- Holds up the front edge of a cabinet's 12.7 mm plastic floor, which stops short of the front rail.
- Datum: top edge of the rail's back face.
  - The rail is 25.4 mm high, with a 6.6 mm wide groove along the middle of that face.
  - It has pilot holes for 4.8 mm screws 12.7 mm down, 140 mm apart.
  - The floor's underside is level with the datum; its edge starts 3 mm behind it.
- Room: nothing else within 40 mm behind the rail, or below it down to the rail's underside.
- Load: 170 N downwards when a full water can slides over the edge.
- Spilt water possible.
- Two per cabinet, 1,000 a year.

A stock aluminium angle, 25 x 25 x 3 mm in 6063-T6, does this without tooling. It is sawn to 200 mm, drilled and tumbled to take off the burrs.

One leg lies flat against the rail and ends 0.4 mm above its underside. It bridges the groove, with metal bearing above and below. The other leg reaches back and gives the floor 22 mm of support.

Two 5.2 mm holes, 140 apart and 12.7 below the top, meet the pilots. Only one leg is drilled, so the floor rests on an unbroken face.

If all 170 N sits at the leg's tip, each screw is pulled with 170 x 25/12.3/2 = 173 N. The leg's root sees 170 x 22 x 6/(200 x 3²) = 12 MPa when the load spreads along it.

CAD program (FreeCAD, mm):

```python
"""Floor ledge, drawn upside down.

The origin lies on the datum edge, at the middle of the ledge's length.
X points back from the rail, Y points down and Z runs along the rail.
"""

import FreeCAD as App
import Part
from FreeCAD import Vector

BAR = 25.4
HALF = BAR / 2
CLEAR_48 = 5.2
SIDES = (-1, 1)
LEDGE = 25
LEDGE_T = 3
LEDGE_L = 200
LEDGE_PITCH = 140

profile = Part.makePolygon([
    Vector(x, y, -LEDGE_L / 2)
    for x, y in [
        (0, 0),
        (LEDGE, 0),
        (LEDGE, LEDGE_T),
        (LEDGE_T, LEDGE_T),
        (LEDGE_T, LEDGE),
        (0, LEDGE),
        (0, 0),
    ]
])
ledge = Part.Face(profile).extrude(Vector(0, 0, LEDGE_L))

bores = [
    Part.makeCylinder(
        CLEAR_48 / 2,
        LEDGE_T,
        Vector(0, HALF, s * LEDGE_PITCH / 2),
        Vector(1, 0, 0),
    )
    for s in SIDES
]

result = ledge.cut(bores)
Part.show(result)
```
